This cap closes the aft end of an underwater vehicle's dry hull at 50 m (0.49 MPa) and carries the steering frame, which passes on 51 N of thrust. Datum: hull end face and axis; mm, x starboard, y up, angles from starboard.

- Hull: 190.5 outside; bore 180 to 19 deep, then 178 H8 from 22 to 45 deep. Six radial M5 screws 9.5 deep, every 60° from 0°.
- Tail shell: 182 bore, starting 25 aft; six radial M4 screws 39 aft, every 60° from 30°.
- Wet side, 35 aft: M10 sockets at (0, −10) and (±40, −16); M6 posts at radius 60.5, at 30°, 150° and 270°; M5 anode screw at (0, −37).
- Dry side, 18 aft: M6 posts at radius 60, every 90° from 45°; M3 screws at (±30, 30) and (−56, 6).
- An M10 × 1 vacuum plug, reached from outside.
- Black anodised, but bare under the 26 mm anode and under the terminal at (−56, 6), whose lead ties the hull to that anode.
- Must come out again by hand tools.

The cap must seal, carry pressure and hold true threads on both faces, so I turn it from 6061 bar and then drill it. Both bare seats are masked before it is anodised.

A flange of the hull's diameter bears on the hull's end and takes 0.49 × 28,500 = 14 kN, about 6 MPa there. The end plate is 17 mm thick over a 144 mm room: 1.24 × 0.49 × (72/17)² = 11 MPa. That thickness also keeps the M6 holes blind from either side.

Two O-ring grooves, 4.8 wide and 2.8 deep from the bore, squeeze 3.5 mm cord by 20%. The M5 screws lie outside these seals, so their holes stop short of the dry room. The skirt is hollow to save weight.

A 181.4 mm spigot centres the tail shell. The vacuum port enters through the flange, from a seat 5 mm below the skin that sinks the plug's head. Two opposed slots, 3 mm deep in the flange, let blades lever the cap out against the grip of its seals.

The part in build123d (millimetres):

```python
"""Rear cap."""

from dataclasses import dataclass
from math import cos, radians, sin
from build123d import *

HULL_D = 190.5
HULL_R = HULL_D / 2
SEAL_BORE = 178
MOUTH_BORE = 180
RING_SCREW_Z, RING_SCREW_ANGLES = 9.5, range(0, 360, 60)
EDGE = 0.5  # lead-in chamfers
EDGE_BREAK = 0.3  # on the milled edges that a hand meets
CAP_BOND = (-56, 6)
CAP_FLANGE = 25
CAP_PLAY, CAP_SEAL_L, CAP_STEP = 0.3, 43, 18  # the play is before anodising
CAP_ROOM_D, CAP_SKIRT_D, CAP_FLOOR, CAP_FACE = 144, 160, 18, 35
CAP_SPIGOT_D, CAP_RECESS_D, CAP_END = 181.4, 164, 45  # the fairings' seat
GLAND_DEPTH = 2.8
GROOVE_W = 4.8
GROOVE_Z = (-28.5, -36.5)
FAIRING_SCREW_Z, FAIRING_SCREW_ANGLES = 39, range(30, 360, 60)
VENT_SEAT_D, VENT_SEAT_DEPTH = 21, 5
PRY_R, PRY_L, PRY_W, PRY_DEPTH = 91, 20, 10, 3  # two opposed slots, in which twisted blades lever the cap out
REAR_PORTS = ((0, -10), (-40, -16), (40, -16))  # thruster, port servo, starboard servo
PORT_HOLE = 10.2  # for M10 bulkhead fittings
REAR_ANODE = (0, -37)
POST_STUD = 6
POST_STUD_L = 7.5
TAIL_POST_R = 60.5
LEG_ANGLES = (30, 150, 270)
TRAY_POST_R, TRAY_POST_ANGLES = 60, range(45, 360, 90)
UNIT_EAR = 5
ESC_Z = 30
ESC_L = 50
COARSE = {3: 0.5, 4: 0.7, 5: 0.8, 6: 1, 8: 1.25, 10: 1.5}
BASE = (Align.CENTER, Align.CENTER, Align.MIN)


def facing(at, way):
    return Location(Plane(at, z_dir=way))


def polar(r, angle):
    return r * cos(radians(angle)), r * sin(radians(angle))


def radial(r, angle, z):
    """On a round piece, with z pointing away from its axis."""
    return facing((*polar(r, angle), z), (*polar(1, angle), 0))


FLIP = Rot(180, 0, 0)


@dataclass
class Drilled:
    """A drilled hole. The z of its place points out of it; depth is at full diameter."""
    place: Location
    d: float
    depth: float
    tap: float = 0
    thread: float = 0
    pitch: float = 0
    sink: float = 0
    reamed: bool = False


def tapped(place, size, thread, pitch=None):
    pitch = pitch or COARSE[size]
    return Drilled(place, round(size - pitch + 0.01, 1), thread + 2 * pitch, size, thread, pitch)


def tapped_through(place, size, wall, pitch=None):
    return tapped(place, size, wall + 2.5 * (pitch or COARSE[size]), pitch)


def half_section(points):
    """The outline (radius, z) of a round piece. A third number reaches that point by an arc, clockwise if positive."""
    with BuildSketch(Plane.XZ) as sketch:
        with BuildLine():
            for a, b in zip(points, [*points[1:], points[0]]):
                RadiusArc(a[:2], b[:2], b[2]) if len(b) > 2 else Line(a[:2], b[:2])
        make_face()
    return sketch.sketch


def drill(holes):
    """Cuts holes, with their threads, countersinks and drill points, from the piece being built."""
    for hole in holes:
        r, outline = hole.d / 2, [(0, 0)]
        if hole.sink:
            outline += [(hole.sink / 2, 0), (r, r - hole.sink / 2)]
        elif hole.tap:
            outline += [(hole.tap / 2, 0), (hole.tap / 2, -hole.thread), (r, -hole.thread)]
        else:
            outline += [(r, 0)]
        outline += [(r, -hole.depth), (0, -hole.depth - 0.6 * r)]
        revolve(hole.place * half_section(outline), Axis(Plane(hole.place).origin, Plane(hole.place).z_dir), mode=Mode.SUBTRACT)


CAP_SEAL_R, CAP_MOUTH_R, GROOVE_R = (SEAL_BORE - CAP_PLAY) / 2, (MOUTH_BORE - CAP_PLAY) / 2, SEAL_BORE / 2 - GLAND_DEPTH
CAP_HULL_SIDE = [(CAP_SEAL_R - 1, -CAP_SEAL_L), (CAP_SEAL_R, 2 - CAP_SEAL_L), (CAP_SEAL_R, -CAP_STEP), (CAP_MOUTH_R, 1 - CAP_STEP),
                 (CAP_MOUTH_R, 0), (HULL_R - EDGE, 0), (HULL_R, EDGE), (HULL_R, CAP_FLANGE - EDGE)]
CAP_WET_SIDE = [(CAP_SPIGOT_D / 2 - 1, CAP_END), (CAP_SPIGOT_D / 2, CAP_END - 1), (CAP_SPIGOT_D / 2, CAP_FLANGE), (HULL_R - EDGE, CAP_FLANGE)]
CAP_ROOM = [(CAP_SKIRT_D / 2, -CAP_SEAL_L), (CAP_SKIRT_D / 2, -CAP_STEP - 6), (CAP_ROOM_D / 2, 2 - CAP_STEP), (CAP_ROOM_D / 2, CAP_FLOOR)]
CAP_RECESS = [(CAP_RECESS_D / 2, CAP_END), (CAP_RECESS_D / 2, CAP_FACE)]
CAP_PLATE = CAP_FACE - CAP_FLOOR
CAP_RIM_HOLES = [*[tapped(radial(CAP_MOUTH_R, a, -RING_SCREW_Z), 5, 12.2) for a in RING_SCREW_ANGLES],
                 *[tapped_through(radial(CAP_SPIGOT_D / 2, a, FAIRING_SCREW_Z), 4, (CAP_SPIGOT_D - CAP_RECESS_D) / 2) for a in FAIRING_SCREW_ANGLES]]
VENT_SEAT = radial(HULL_R - VENT_SEAT_DEPTH, 90, CAP_FLANGE / 2)
VENT_HOLE = tapped_through(VENT_SEAT, 10, HULL_R - VENT_SEAT_DEPTH - CAP_ROOM_D / 2, 1)  # port for a DIN 908 M10 x 1 plug
REAR_WET_HOLES = [*[Drilled(Pos(*at, CAP_FACE), PORT_HOLE, CAP_PLATE + 1) for at in REAR_PORTS],
                  *[tapped(Pos(*polar(TAIL_POST_R, a), CAP_FACE), POST_STUD, POST_STUD_L + 1.5) for a in LEG_ANGLES],
                  tapped(Pos(*REAR_ANODE, CAP_FACE), 5, 9.3)]
ESC_SCREWS = [(side * (ESC_L / 2 + UNIT_EAR), ESC_Z) for side in (-1, 1)]
REAR_DRY_HOLES = [*[tapped(Pos(*polar(TRAY_POST_R, a), CAP_FLOOR) * FLIP, POST_STUD, POST_STUD_L + 1.5) for a in TRAY_POST_ANGLES],
                  *[tapped(Pos(*at, CAP_FLOOR) * FLIP, 3, 6.5) for at in (*ESC_SCREWS, CAP_BOND)]]


def pry_slots():
    with BuildSketch() as sketch:
        with PolarLocations(PRY_R + PRY_W / 2, 2):
            SlotOverall(PRY_L, PRY_W, rotation=90)
    return sketch.sketch


def make_cap(holes, seat, seat_d):
    with BuildPart() as cap:
        revolve(half_section([*CAP_HULL_SIDE, *CAP_WET_SIDE[::-1], *CAP_RECESS, (0, CAP_FACE), (0, CAP_FLOOR), *CAP_ROOM[::-1]]))
        with BuildSketch(Plane.XZ):
            with Locations(*[(GROOVE_R, z) for z in GROOVE_Z]):
                Rectangle(2 * GLAND_DEPTH, GROOVE_W, align=(Align.MIN, Align.CENTER))
        revolve(mode=Mode.SUBTRACT)
        with Locations(seat):
            Cylinder(seat_d / 2, seat_d, align=BASE, mode=Mode.SUBTRACT)
        extrude(pry_slots(), amount=PRY_DEPTH, mode=Mode.SUBTRACT)
        drill(CAP_RIM_HOLES + holes)
    return cap.part


with BuildPart() as cap:
    add(make_cap([VENT_HOLE, *REAR_WET_HOLES, *REAR_DRY_HOLES], VENT_SEAT, VENT_SEAT_D))
    chamfer(cap.edges().sort_by_distance((0, HULL_R, VENT_SEAT.position.Z + VENT_SEAT_D / 2))[0], EDGE_BREAK)  # the mouth of the plug's seat

result = cap.part
```
